Close the top of a motor controller's metal case on a spraying drone. Datum: the middle of the seam plane, z outward.

The case is 146 x 88 mm with 8 mm corners. Your rim meets a soft seal that fills 1.2 mm above the seam. Wires lie in the seam and are sealed by 1.2 mm all round: at one end three of 7.2 mm at y 0 and ±14, at the other two of 7.2 mm at y ±10 and one of 3.6 mm at y 0.

The board's top face lies 3.6 mm below the seam. M3 threads sit beneath it at x ±52, y ±31, and nothing else holds the board down. Keep 15 mm free above it.

The board carries 52 V and 61 A, so a fault mustn't set the lid alight. It is hosed daily. 160,000 a year.

Fire and volume point to a moulding in flame-retardant PC-ABS. The case below carries the heat, so the lid can be plastic.

Walls and roof are 2 mm. The sides draft by 8° and the roof edge is rounded. The roof's outside is 18.3 mm above the seam, which leaves almost 20 mm over the board.

Four wells run from the roof down to the board's face. The same four screws then press the board on its bosses and pull the lid on its seal, and their heads stay near the board, so short screws do. Each head needs a nylon sealing washer, 6 mm across and 0.8 mm thick, or hose water would reach the board through the 3.4 mm screw holes. The rim stops 1.2 mm above the seam to leave the seal its space.

Half-round notches clear each wire by the same 1.2 mm. Five low ribs run along the roof. The gate is cut off on a small flat at one long side, so its scar doesn't stand out.

The model, in FreeCAD:

```python
"""ESC lid. The seam plane lies at z = 40.7 here, not at 0."""

import math
import FreeCAD as App
import Part
from FreeCAD import Vector

UP = Vector(0, 0, 1)
PX = Vector(1, 0, 0)
NX = Vector(-1, 0, 0)


def tan(a):
    return math.tan(math.radians(a))


def four(x, y):
    return [(x, y), (-x, y), (-x, -y), (x, -y)]


SEAL_T = 1.2
GLAND_L = 6
ESC_L = 146
ESC_W = 88
ESC_BOARD_Z = 35.5
ESC_SEAM = 40.7
ESC_TOP = 59
ESC_LID_RIM = ESC_SEAM + SEAL_T
BOARD_T = 1.6
ESC_SCREWS = four(52, 31)
SUPPLY_Y = 10
PHASE_PITCH = 14
POWER_WIRE = 7.2
SIGNAL_CABLE = 3.6
ESC_PORTS = [*(((ESC_L / 2, k * PHASE_PITCH), PX, POWER_WIRE) for k in (1, 0, -1)), *(((-ESC_L / 2, k * SUPPLY_Y), NX, POWER_WIRE if k else SIGNAL_CABLE) for k in (1, 0, -1))]


def bar(length, width, z0, z1, draft):
    """A bar along x, centred on the z axis; its long sides lean in by the draft."""
    x = -length / 2
    a = width / 2
    b = a - (z1 - z0) * tan(draft)
    points = [Vector(x, -a, z0), Vector(x, a, z0), Vector(x, b, z1), Vector(x, -b, z1)]
    return Part.Face(Part.makePolygon(points + points[:1])).extrude(Vector(length, 0, 0))


def corner(x, y, r, z0, z1, draft, start, angle):
    """A sector of a cone that narrows upwards by the draft."""
    spot = Vector(x, y, z0)
    cone = Part.makeCone(r, r - (z1 - z0) * tan(draft), z1 - z0, spot, UP, angle)
    return cone.rotated(spot, UP, start)


def rect(w, h, r, z0, z1, draft, edge):
    """A block with round corners; it narrows by the draft, and its top edge is rounded."""
    x, y = w / 2 - r, h / 2 - r
    along = bar(2 * x, h, z0, z1, draft)
    across = bar(2 * y, w, z0, z1, draft).rotated(Vector(0, 0, 0), UP, 90)
    corners = [corner(u, v, r, z0, z1, draft, 90 * i, 90) for i, (u, v) in enumerate(four(x, y))]
    solid = along.multiFuse([across, *corners]).removeSplitter()
    return solid.makeFillet(edge, [e for e in solid.Edges if e.CenterOfMass.z > z1 - 0.01])


def slot(x, y, w, z0, z1, draft):
    """A rib from -x to x with round ends."""
    ends = [corner(x, 0, w / 2, z0, z1, draft, -90, 180), corner(-x, 0, w / 2, z0, z1, draft, 90, 180)]
    rib = bar(2 * x, w, z0, z1, draft).multiFuse(ends).removeSplitter()
    return rib.translated(Vector(0, y, 0))


def port_rounds(ports, seam, more=SEAL_T, out=2):
    """What passes through a box's seam, and so much more all round."""
    return [Part.makeCylinder(d / 2 + more, GLAND_L + out, Vector(*spot, seam) - way * GLAND_L, way) for spot, way, d in ports]


def wells(lid, spots, seat, top, screw, wall=2):
    """Screw wells that reach from a cover's roof down to a seat."""
    mouth = 2 * screw + 0.8 + 2 * (top - seat) * tan(1)
    r = mouth / 2 + 0.8 * wall
    floor = seat + wall
    lid = lid.multiFuse([Part.makeCone(r - (top - seat) * tan(1), r, top - seat, Vector(x, y, seat)) for x, y in spots]).removeSplitter()
    lid = lid.cut([Part.makeCone(mouth / 2 - (top - floor) * tan(1), mouth / 2, top - floor, Vector(x, y, floor)) for x, y in spots])
    return lid.cut([Part.makeCylinder((screw + 0.4) / 2, wall, Vector(x, y, seat)) for x, y in spots])


outside = rect(ESC_L, ESC_W, 8, ESC_LID_RIM, ESC_TOP, 8, 3.5)
lid = outside.cut(rect(ESC_L - 4, ESC_W - 4, 6, ESC_LID_RIM, ESC_TOP - 2, 8, 1.5))
lid = wells(lid, ESC_SCREWS, ESC_BOARD_Z + BOARD_T, ESC_TOP, 3)
lid = lid.multiFuse([slot(36, y, 2, ESC_TOP, ESC_TOP + 0.8, 10) for y in (-24, -12, 0, 12, 24)]).removeSplitter()
lid = lid.cut(port_rounds(ESC_PORTS, ESC_SEAM))

# A small flat on a rim, where the gate is cut off.
lid = lid.cut(Part.makeBox(ESC_L, 1, ESC_TOP, Vector(-ESC_L / 2, ESC_W / 2 - 0.25, 0)))

result = lid.removeSplitter()
Part.show(result)
```
